The exhaust of a 418 cc diesel leaves its muffler sideways through this part.

- The muffler's front wall is 1 mm sheet with a 34 mm hole. The part is welded into it, square to the wall.
- A collar with a 35 mm bore surrounds it on the outside, over the first 6 mm.
- The generator's frame ends 37 mm outside the wall. The gas must be let out there, but nothing may stand beyond the frame.
- Inside, the opposite wall is 88 mm away.
- Gas flow is about 25 L/s at 400 °C; the muffler's skin reaches 250 °C.
- 3,000 a year.

A straight piece of tube does the whole job, so the choice is its wall and length. S235 tube of 34 mm outside fits the hole and passes through the collar with 0.5 mm to spare all round. A 1.5 mm wall is thicker than the muffler's sheet, which helps when welding the two, and leaves a 31 mm bore. Through its 755 mm² the gas leaves at about 33 m/s.

The tube is 72 mm long. Its outer end is flush with the frame's side, 37 mm from the wall, so the gas is released clear of the machine and nothing sticks out to be knocked. The inner end stands 34 mm inside the muffler, leaving 54 mm to the opposite wall for the gas to turn in.

Both ends are sawn square. Heat-resistant paint goes on with the finished muffler.

The part in CadQuery (millimetres):

```python
"""Tail pipe. The origin is on its axis, midway between the muffler's front and back walls:
the front wall's outer face is at y = -45, and the gas leaves toward -Y."""

import cadquery as cq

WIDTH = 470
CRANK_Y = 25
MUFFLER_AT = (-156, -178, 226)
OUTLET_D = 34

TAIL_WALL = 1.5

start, end = -10, -WIDTH / 2 - CRANK_Y - MUFFLER_AT[1]

pipe = (
    cq.Workplane("XZ", origin=(0, start, 0))
    .circle(OUTLET_D / 2)
    .circle(OUTLET_D / 2 - TAIL_WALL)
    .extrude(start - end)
)

result = pipe
```
